Each of the three hinges on a cabinet door holds the 2 mm stainless sheet by one M5 screw through a leaf 56 mm high, and needs a backing inside the door that spreads its load. If someone pushes the open door against its stop with 100 N at the free edge, 634 mm from the screws, each hinge passes on 100 / 3 x 0.634 = 21 N m. Measured from the screw, the door's gasket begins 8 mm toward the hinge side, and at the middle hinge the lock's nut, 28 mm across corners, is centred 521 mm the other way; 22 mm are free behind the sheet for backing, nut and screw end, the cabinet stands outdoors, and 360 identical pieces are wanted a year.

The sheet alone can't take the stop load. Over the leaf's 56 mm its section modulus is 56 x 2² / 6 = 37 mm³, and 21 N m would stress it to about 570 MPa, far past yield.

A flat bar 25 x 8 mm behind it has (25 - 5.5) x 8² / 6 = 208 mm³ at the screw hole, so even if it takes the whole moment the stress is about 100 MPa, roughly half of what 304 bears before it yields. It uses 8 of the 22 mm behind the sheet and leaves the rest for the nut.

The bar runs 490 mm from the screw across the door, which carries the moment well into the panel and still ends 17 mm before the lock's nut. Toward the hinge it stops at 7.5 mm, just short of the gasket. One length thus suits all three hinges.

Stainless 304 welds to the door and needs no coating. Stock strip is sawn to length and drilled once, 5.5 mm for the M5 screw.

The part in CadQuery (millimetres):

```python
"""Door rib. Backs a hinge leaf, and takes the moment when the door is pushed against its stop."""

import cadquery as cq

RIB_W, RIB_T, RIB_ENDS, M5_HOLE = 25, 8, (-7.5, 490), 5.5  # ends from the leaf's screw


def flat_bar(width, t, start, end):
    return cq.Workplane("XY", origin=(0, 0, start)).box(
        width, t, end - start, centered=(True, True, False)
    )


rib = flat_bar(RIB_W, RIB_T, *RIB_ENDS).cut(
    cq.Workplane("XZ").circle(M5_HOLE / 2).extrude(RIB_T, both=True)
)

result = rib
```
